This is the lower half of a delivery drone's chassis, 10,000 a year, used in rain. Datum: the middle of its joint plane, x forward, y left, mm. The upper half has bosses for 2.9 screws at (-104, ±46), (-60, ±42), (50, ±50), (92, ±56) and (112, ±16). Four arm roots, Ø27 x 30, lie half in it. Their axes pass (142, ±128) at 58° from ahead and (-158, ±110) at 125°; the seats start 38 inboard of those points, with M3 threads 54 inboard, 30° either side of straight down. Each arm lifts 44 N, up to 280 outboard of its point, and its leads enter through the root. Leg tongues 20 wide cross both flanks at x -3, down to 7 below the plane. On the centreline, 24 below it, look out two Ø11 cameras (x -68, 38; their bracket lies 13 below the plane, on 2.2 tapping screws at x -58, 28), two Ø9.5 ranger eyes (-21, -9), two Ø21 lamps (-41.5, 11.5) and a Ø18 beacon (78).

Lift bends each arm upward, so this half is in tension: 44 N x 0.35 m is 15 N m, or about 500 N across a root some 30 mm deep. That calls for a stiff plastic, and I mould it in PA6-GF30 with 2 mm walls.

The stubs are 16 deep but the floor lies at 24, so the pull must cross an 8 mm step. Inside, four ribs at each front stub and two at each rear one carry it down. They are 1.5 thick, and stop 8 below the joint plane so that the leads pass above. Outside, a 2 mm cove blends each stub in.

The ten joint screws sit in deep wells, with their heads 2 mm under the joint plane. They clamp a short thickness there instead of squeezing a 24 mm column. The eight root screws point 30° off the mould's draw, so their holes are drilled in a jig, through flat spot faces. Six 2 mm holes let water out.

The part in build123d (millimetres):

```python
"""Belly shell. The joint plane lies at z = 275, so the brief's datum is the point (0, 0, 275) here."""

from functools import cache
from math import cos, radians, tan
from build123d import *

UP, DOWN, FORE, AFT, LEFT, RIGHT = (0, 0, 1), (0, 0, -1), (1, 0, 0), (-1, 0, 0), (0, 1, 0), (0, -1, 0)
SIDES = (1, -1)
WALL = 2
DRAFT = 1
LOW_DRAFT = 0.6
GLUE = 0.1
COVE = WALL / 2
M3_CLEAR = 3.4
SMALL_PILOT = 1.75
SMALL_BOSS = 4.6
ARM_Z = 275
FRONT_MOTOR, FRONT_HEADING, FRONT_REACH = (290, 365), 58, 280
REAR_MOTOR, REAR_HEADING, REAR_REACH = (-298, 310), 125, 244
STUB_END = -38
SPIGOT_D = 27
SPIGOT_END = -68
ROOT_BORE = 19.8
ROOT_SCREW_X, ROOT_SCREW_R, ROOT_SCREW_ANGLE, SPOT_FACE = -54, 16, 30, 6.2
STUB_R, STUB_FLARE, YOKE_EDGE, YOKE_REAR, YOKE_FRONT, YOKE_WAIST, FRAME_WALL = 16, 2, 14.5, -122, 108, 50, 2.4
TUB = [(130, 35, 10), (96, 66, 16), (70, 68, 40), (34, 68, 12), (22, 60, 12), (-80, 60, 14), (-104, 24, 14)]
FRAME_H, FRAME_EDGE, BELLY_H, BELLY_EDGE = 17, 1, 24, 9
BELLY_SCREWS = [(x, s * y) for x, y in ((-104, 46), (-60, 42), (50, 50), (92, 56), (112, 16)) for s in SIDES]  # one stands close behind each hinge root
WEEP_HOLES, WEEP_D = [(x, s * y) for x, y in ((-74, 24), (40, 36), (102, 28)) for s in SIDES], 2
BELLY_SENSOR_X, BELLY_BEACON_X = -15, 78
BELLY_WELL = 6.4
STUB_RIBS, STUB_RIB_KNEE, STUB_RIB_TOE = ((12.5, 4, -3.5, -9), (3, -7)), (-86, -104), (-118, -126)  # in the belly, across and along the left stubs, front and rear
STUB_RIB_T, STUB_RIB_TOP, STUB_COVE = 1.5, -8, 2  # the cove blends the underside of each stub into the belly
TUB_Y = TUB[4][1]
BAY_PLAY = 0.2
DECK = [(132, 36, 10), (97, 68, 16), (70, 70, 40), (-68, 70, 10), (-78, 66, 10), (-116, 66, 12), (-131, 40, 14)]
SEAM_Z = 410
SENSOR_Z = 401
NOSE_X, TAIL_X, SIDE_Y = DECK[0][0], DECK[-1][0], DECK[2][1]
CAMERA_D = 11
CAMERA_L = 11
SIDE_BASE = 122
END_BASE = 106
REAR_CAMERA_X, FRONT_CAMERA_X, FRONT_CAMERA_Z, TOP_SENSOR_X = -127, 125, 382, -103
RANGER_D = 9.5
RANGER_PITCH = 12.5
LAMP_D = 21
LAMP_Y = 26.5
BEACON_D = 18
BEACON_X = -16
BRACKET_T = 1.21
BRACKET_SCREW = 43
COVER_H = 5
CROWN_H = 8
PILOT_PLAY = 0.04
LEG_X = -3
SOCKET_TOP = 283
TONGUE_W = 20
TONGUE_H = 15
LEG_NOTCH = (SOCKET_TOP + BAY_PLAY, SOCKET_TOP - TONGUE_H - BAY_PLAY)


def lean(height, draft=DRAFT):
    return abs(height) * tan(radians(draft))


def both(half):
    """A whole outline from its left half."""
    return [*half, *[(x, -y, r) for x, y, r in reversed(half)]]


def oblong(x0, x1, y0, y1, r):
    return [(x1, y0, r), (x1, y1, r), (x0, y1, r), (x0, y0, r)]


def centred(length, width, r):
    return oblong(-length / 2, length / 2, -width / 2, width / 2, r)


def outline(corners, z=0, inset=0, plane=Plane.XY):
    """A face from anticlockwise corners (x, y, radius), drawn in by inset."""
    turns = []
    for before, (x, y, r), after in zip([corners[-1], *corners], corners, [*corners[1:], corners[0]]):
        a, b = Vector(x - before[0], y - before[1]).normalized(), Vector(after[0] - x, after[1] - y).normalized()
        hand, half = (1 if a.cross(b).Z > 0 else -1), radians(a.get_angle(b)) / 2
        inward = (b - a).normalized()
        point, r = Vector(x, y, z) + inward * (hand * inset / cos(half)), r and max(r - hand * inset, 0.3)
        turns.append((point - a * r * tan(half), point + inward * r * (1 / cos(half) - 1), point + b * r * tan(half), r))
    edges = []
    for (start, middle, end, r), following in zip(turns, [*turns[1:], turns[0]]):
        edges += [Edge.make_three_point_arc(start, middle, end)] if r else []
        edges.append(Edge.make_line(end, following[0]))
    return plane * Face(Wire(edges))


def drafted(corners, z0, z1, inset=0, draft=DRAFT, plane=Plane.XY, mode=Mode.ADD):
    """An extrusion that narrows from z0 to z1."""
    loft([outline(corners, z0, inset, plane), outline(corners, z1, inset + lean(z1 - z0, draft), plane)], ruled=True, mode=mode)


def rod(at, d0, d1, length, way=UP):
    plane = Plane(at, z_dir=way)
    return Solid.make_cylinder(d0 / 2, length, plane) if d0 == d1 else Solid.make_cone(d0 / 2, d1 / 2, length, plane)


def boss(at, d, length, way=UP, draft=DRAFT):
    """A round boss that is d across at its tip, at one point or at each of a list."""
    add([rod(p, d + 2 * lean(length, draft), d, length, way) for p in (at if isinstance(at, list) else [at])])


def bore(at, d, depth, way=DOWN, draft=0):
    """A hole that is d across at its bottom, at one point or at each of a list."""
    add([rod(p, d + 2 * lean(depth, draft), d, depth, way) for p in (at if isinstance(at, list) else [at])], mode=Mode.SUBTRACT)


def level(points, z):
    return [(x, y, z) for x, y in points]


def creases(part, inside=False):
    """The edges at which two faces meet in a sharp outside or inside corner."""
    beside = {}
    for face in part.faces():
        for edge in face.edges():
            beside.setdefault(edge, []).append(face.normal_at(edge @ 0.5))
    return ShapeList(edge for edge, n in beside.items() if n[0].get_angle(n[-1]) > 20 and part.is_inside(edge @ 0.5 + (n[0] - n[-1]).normalized() * 0.05) == inside)


def spot(place, *point):
    return (place * Pos(*point)).position if point else place.position


def way(place, direction=UP):
    return spot(place, *direction) - place.position


def facing(at, normal, across):
    return Plane(at, x_dir=across, z_dir=normal).location


ARMS = range(4)
REACH = (FRONT_REACH, FRONT_REACH, REAR_REACH, REAR_REACH)
TIPS = [Pos(x, s * y, ARM_Z) * Rot(Z=s * heading) for (x, y), heading in ((FRONT_MOTOR, FRONT_HEADING), (REAR_MOTOR, REAR_HEADING)) for s in SIDES]
STUBS = [tip * Pos(X=-reach) for tip, reach in zip(TIPS, REACH)]
SIDE_VIEWS = [facing((0, s * SIDE_Y, SENSOR_Z), (0, s, 0), (-s, 0, 0)) for s in SIDES]
REAR_VIEW, FRONT_VIEW = facing((REAR_CAMERA_X, 0, SENSOR_Z), AFT, RIGHT), facing((FRONT_CAMERA_X, 0, FRONT_CAMERA_Z), FORE, LEFT)
TOP_VIEW, BELLY_VIEW = facing((TOP_SENSOR_X, 0, SEAM_Z + COVER_H + 1), UP, LEFT), facing((BELLY_SENSOR_X, 0, ARM_Z - BELLY_H), DOWN, FORE)
WALL_VIEWS = [*SIDE_VIEWS, REAR_VIEW]
CAMERAS = [view * Rot(Z=turn) * Pos(X=base / 2) for view, base in zip([*WALL_VIEWS, FRONT_VIEW, TOP_VIEW, BELLY_VIEW], [SIDE_BASE] * 2 + [END_BASE] * 4) for turn in (0, 180)]
RANGERS = [*SIDE_VIEWS, REAR_VIEW * Pos(Z=REAR_CAMERA_X - TAIL_X), FRONT_VIEW * Pos(Z=NOSE_X - FRONT_CAMERA_X), TOP_VIEW, BELLY_VIEW]
LAMPS = [view * Pos(X=s * LAMP_Y) for view in (TOP_VIEW, BELLY_VIEW) for s in SIDES]
BEACONS = [Pos(BEACON_X, 0, SEAM_Z + CROWN_H), facing((BELLY_BEACON_X, 0, ARM_Z - BELLY_H), DOWN, FORE)]
WEB_SCREWS = [view * Pos(s * BRACKET_SCREW, 0, -CAMERA_L - BRACKET_T) * Rot(X=180) for view in (TOP_VIEW, BELLY_VIEW) for s in SIDES]
ROOT_SCREWS = [stub * Rot(X=turn + s * ROOT_SCREW_ANGLE) * Pos(ROOT_SCREW_X, 0, ROOT_SCREW_R) for turn in (0, 180) for stub in STUBS for s in SIDES]


def stub_side(stub, side, axis, value, r):
    """The corner at the end of one flank of a stub, and the corner where that flank reaches x (axis 0) or y (axis 1) = value."""
    end, back = spot(stub, STUB_END, side * STUB_R, 0), way(stub, (-1, side * tan(radians(STUB_FLARE)), 0))
    root = end + back * ((value - tuple(end)[axis]) / tuple(back)[axis])
    return [(end.X, end.Y, 0), (root.X, root.Y, r)][::side]


@cache
def chassis_body(side, inset=0):
    """The upper (1) or lower (-1) half of the chassis as a solid: a tub, and a rounded yoke that runs out into the four stubs."""
    yoke = both([*stub_side(STUBS[0], -1, 0, YOKE_FRONT, 20), *stub_side(STUBS[0], 1, 1, YOKE_WAIST, 50),
                 *stub_side(STUBS[2], -1, 1, YOKE_WAIST, 20), *stub_side(STUBS[2], 1, 0, YOKE_REAR, 60)])
    height, edge = (FRAME_H, FRAME_EDGE) if side > 0 else (BELLY_H, BELLY_EDGE)
    crest = -1 if side > 0 else 0
    with BuildPart() as tub:
        drafted(both(TUB), ARM_Z, ARM_Z + side * (height - inset), inset)
        fillet(tub.edges().group_by(Axis.Z)[crest], max(edge - inset, FRAME_EDGE))
    with BuildPart() as body:
        drafted(yoke, ARM_Z, ARM_Z + side * (STUB_R - inset), inset)
        fillet([e for e in body.edges().group_by(Axis.Z)[crest] if all((e.center() - spot(stub, STUB_END, 0, side * STUB_R)).length > 5 for stub in STUBS)], YOKE_EDGE - inset)
        if inset:
            with Locations([stub * Pos(X=SPIGOT_END - FRAME_WALL) for stub in STUBS]):
                Box(3 * STUB_R, 3 * STUB_R, 3 * STUB_R, align=(Align.MIN, Align.CENTER, Align.CENTER), mode=Mode.SUBTRACT)
        add(tub.part)
    return body.part


def chassis_seats(notch):
    """Half seats for the hinge roots, and notches for the leg sockets."""
    for x, d, depth in ((STUB_END + 1, SPIGOT_D + PILOT_PLAY * 2, STUB_END - SPIGOT_END + 1.2), (SPIGOT_END, ROOT_BORE + 1, 2 * FRAME_WALL)):
        add([stub * rod((x, 0, 0), d, d, depth, AFT) for stub in STUBS], mode=Mode.SUBTRACT)
    for s in SIDES:
        drafted(centred(TONGUE_W + 1, 12, 0), 0, notch - ARM_Z, plane=Plane((LEG_X, s * TUB_Y, ARM_Z)), mode=Mode.SUBTRACT)


def spot_faces(places):
    add([place * rod((0, 0, 0), SPOT_FACE, SPOT_FACE + 3, 2) for place in places], mode=Mode.SUBTRACT)


def windows(cameras=(), rangers=(), lamps=(), depth=6, more=2 * GLUE):
    """The holes through which sensors and lamps look."""
    eyes = [place * Pos(X=s * RANGER_PITCH / 2) for place in rangers for s in SIDES]
    return [place * rod(UP, d + more, d + more, depth, DOWN) for places, d in ((cameras, CAMERA_D), (eyes, RANGER_D), (lamps, LAMP_D)) for place in places]


def bracket_bosses(screws, z):
    """Bosses from a wall at height z to the camera brackets."""
    tips = [spot(place, 0, 0, -BRACKET_T) for place in screws]
    boss([(tip.X, tip.Y, z) for tip in tips], SMALL_BOSS, abs(tips[0].Z - z), way(screws[0]))
    bore(tips, SMALL_PILOT, abs(tips[0].Z - z) + 0.8, way(screws[0], DOWN))


def stub_ribs(k):
    """Ribs that carry an arm's pull over the step from its stub down to the belly's floor; the leads pass above them."""
    rear, floor = k > 1, WALL - BELLY_H
    knee, toe = STUB_RIB_KNEE[rear], STUB_RIB_TOE[rear]
    with BuildPart() as ribs:
        for y in STUB_RIBS[rear]:
            drafted(oblong(toe - 2 * WALL, SPIGOT_END, -STUB_RIB_T / 2, STUB_RIB_T / 2, 0), floor - WALL / 2, STUB_RIB_TOP, draft=LOW_DRAFT, plane=Plane((0, SIDES[k % 2] * y, 0)))
        split(bisect_by=Plane((toe, 0, floor), z_dir=(STUB_RIB_TOP - floor, 0, toe - knee)))
    return STUBS[k] * ribs.part


def belly_moulding():
    bottom = ARM_Z - BELLY_H
    with BuildPart() as room:
        add(chassis_body(-1, WALL))
        bore(level(BELLY_SCREWS, bottom), BELLY_WELL + 3, BELLY_H, UP, DRAFT)
        fillet(room.edges(Select.NEW).filter_by_position(Axis.Z, bottom, ARM_Z - 1), COVE)
        add([stub_ribs(k) for k in ARMS], mode=Mode.SUBTRACT)
    with BuildPart() as belly:
        add(chassis_body(-1))
        fillet(creases(belly.part, inside=True), STUB_COVE)
        add(room.part, mode=Mode.SUBTRACT)
        chassis_seats(LEG_NOTCH[1])
        spot_faces(ROOT_SCREWS[8:])
        bore(level(WEEP_HOLES, bottom), WEEP_D, WALL, UP)
        bore(level(BELLY_SCREWS, bottom), BELLY_WELL, BELLY_H - WALL, UP, DRAFT)
        bore(level(BELLY_SCREWS, ARM_Z), M3_CLEAR, WALL)
        add(windows(CAMERAS[10:], RANGERS[5:], LAMPS[2:]), mode=Mode.SUBTRACT)
        bracket_bosses(WEB_SCREWS[2:], bottom + WALL)
        bore(spot(BEACONS[1]), BEACON_D + 2 * GLUE, WALL, UP)
    return belly.part


with BuildPart() as belly:
    add(belly_moulding())
    add([place * rod(UP, M3_CLEAR, M3_CLEAR, 6, DOWN) for place in ROOT_SCREWS[8:]], mode=Mode.SUBTRACT)

result = belly.part
```
